- Carries the controller, sound circuits, microphone and talk switch of a small voice gadget. 20,000 a year, in a closed case.
- Datum: the case's axis on the plane of its three pillars; y points up.
- Pillars for 2.2 mm screws: radius 17.3 at 0/172/295°. Pins of 1.2 mm: radius 17.7 at 30/150°.
- The case's bore is 43.5 mm; ribs reach in from it, past the board's plane: four to radius 20.25 at 70/110/204/240°, one to 20.4 at 150°. The board enters along the axis.
- Radio module on the rear: 18 × 25.5 mm, middle at y 4.6; its top 6 mm is the antenna and wants no board near it.
- Microphone on the rear, sealed from the front round a point at y −18.4.
- Talk key from the left at y −3: the board must stop it at x −19.25, under a 20 N press. The switch has two 0.6 mm pegs, 1.8 mm apart.
- Two leads, six-core and two-core, come from behind and plug in on the front at lower right and lower left.

The bore allows a round board, but its ribs set the size: 40 mm passes them with about 0.25 mm to spare at the radius, so the board can't grow. It is a four-layer FR4 board, 1 mm thick.

The top is cut off at y 11.35, exactly where the antenna starts, so the antenna stands out over the edge with no board beneath it. At the bottom an 8 mm wide tongue reaches to y −20.8, so the 0.7 mm sound hole at y −18.4 has 2.4 mm of board below its middle for the seal.

Two notches, low on the left and right, let the leads come forward past the board, so they can be plugged in from the front in plain view.

On the left a flat at x −19.25 stops the talk key, and 0.7 mm holes hold the switch's pegs against the push. The pins locate in 1.4 mm holes; the screws pass through 2.4 mm holes and only clamp.

CAD program (build123d, mm):

```python
"""Main board. Controller, codec, amplifier, step-down converter and talk switch; the top side is the front"""

from build123d import *

BALL_R = 25
CLEAR_D = 2.4
PILLAR_R, PILLAR_ANGLES = 17.3, (0, 172, 295)  # their screws stand 10 or more from the antenna
BOARD_D = 40
BOARD_T = 1
TONGUE_W, TONGUE_END = 8, -20.8  # carries the microphone
PIN_R = 17.7
PIN_ANGLES = (30, 150)
PIN_HOLE_D = 1.4
MODULE_Y, MODULE_SIZE, ANTENNA_L = 4.6, (18, 25.5, 0.8), 6  # ESP32-S3-WROOM-1
ANTENNA_Y = MODULE_Y + MODULE_SIZE[1] / 2 - ANTENNA_L  # the board ends here, and the antenna stands out over its edge
SUPPLY_MOUTH, SPEAKER_MOUTH = (12, -7.3), (-11, -11)  # the leads' sockets lie on its front and face outward
NOTCH_GAP = 2.3  # from each mouth to the notch through which its lead comes forward
MIC_Y, MIC_HOLE_D = -18.4, 0.7  # the sound hole
BUTTON_X = -20.9
BUTTON_Y = -3
FLANGE_D = 5.4
FLANGE_T = 0.8
PIP_L = 1.4
BUTTON_GAP = 0.25
PIP_GIVE = 0.4  # once the switch has closed, the pip gives so far, at about 6 N, and the flange lands on the board's edge
SWITCH_SIZE = (3.5, 2.9, 1.35)
STEM_OUT = 0.65
SWITCH_TRAVEL = 0.2
SWITCH_PEG_PITCH = 1.8
SWITCH_HOLE_D = 0.7
BUTTON_TRAVEL = BUTTON_GAP + SWITCH_TRAVEL + PIP_GIVE
BUTTON_STOP_X = BUTTON_X + FLANGE_T + BUTTON_TRAVEL
STEM_X = BUTTON_X + FLANGE_T + PIP_L + BUTTON_GAP
SWITCH_X = STEM_X + STEM_OUT + SWITCH_SIZE[1] / 2
SH_PITCH = 1
LEAD_POLES = 6
SPEAKER_POLES = 2
THROUGH = 2 * BALL_R


def spokes(radius, angles):
    """Places on a circle, each with its x pointing outward."""
    return [Rot(0, 0, angle) * Pos(radius, 0) for angle in angles]


def main_board_outline():
    """Cut away under the antenna, notched for the two leads, and flat where it stops the button."""
    with BuildSketch() as outline:
        Circle(BOARD_D / 2)
        Rectangle(TONGUE_W, -TONGUE_END, align=(Align.CENTER, Align.MAX))
        with Locations((0, ANTENNA_Y)):
            Rectangle(THROUGH, BALL_R, align=(Align.CENTER, Align.MIN), mode=Mode.SUBTRACT)
        for (x, y), poles, side in ((SUPPLY_MOUTH, LEAD_POLES, 1), (SPEAKER_MOUTH, SPEAKER_POLES, -1)):
            with Locations((x + side * (NOTCH_GAP + BALL_R / 2), y + (poles + 1) * SH_PITCH / 2)):
                Rectangle(BALL_R, BALL_R, align=(Align.CENTER, Align.MAX), mode=Mode.SUBTRACT)
        fillet(outline.vertices(), 0.5)
        with Locations((BUTTON_STOP_X, BUTTON_Y + FLANGE_D / 2 + 1)):
            RectangleRounded(FLANGE_D, 2 * FLANGE_D, 1, align=Align.MAX, mode=Mode.SUBTRACT)
    return outline.sketch


with BuildPart() as board:
    with BuildSketch():
        add(main_board_outline())
        with Locations(*spokes(PILLAR_R, PILLAR_ANGLES)):
            Circle(CLEAR_D / 2, mode=Mode.SUBTRACT)
        with Locations(*spokes(PIN_R, PIN_ANGLES)):
            Circle(PIN_HOLE_D / 2, mode=Mode.SUBTRACT)
        with Locations(*[(SWITCH_X + side * SWITCH_PEG_PITCH / 2, BUTTON_Y) for side in (-1, 1)]):
            Circle(SWITCH_HOLE_D / 2, mode=Mode.SUBTRACT)
        with Locations((0, MIC_Y)):
            Circle(MIC_HOLE_D / 2, mode=Mode.SUBTRACT)
    extrude(amount=BOARD_T)

result = board.part
```
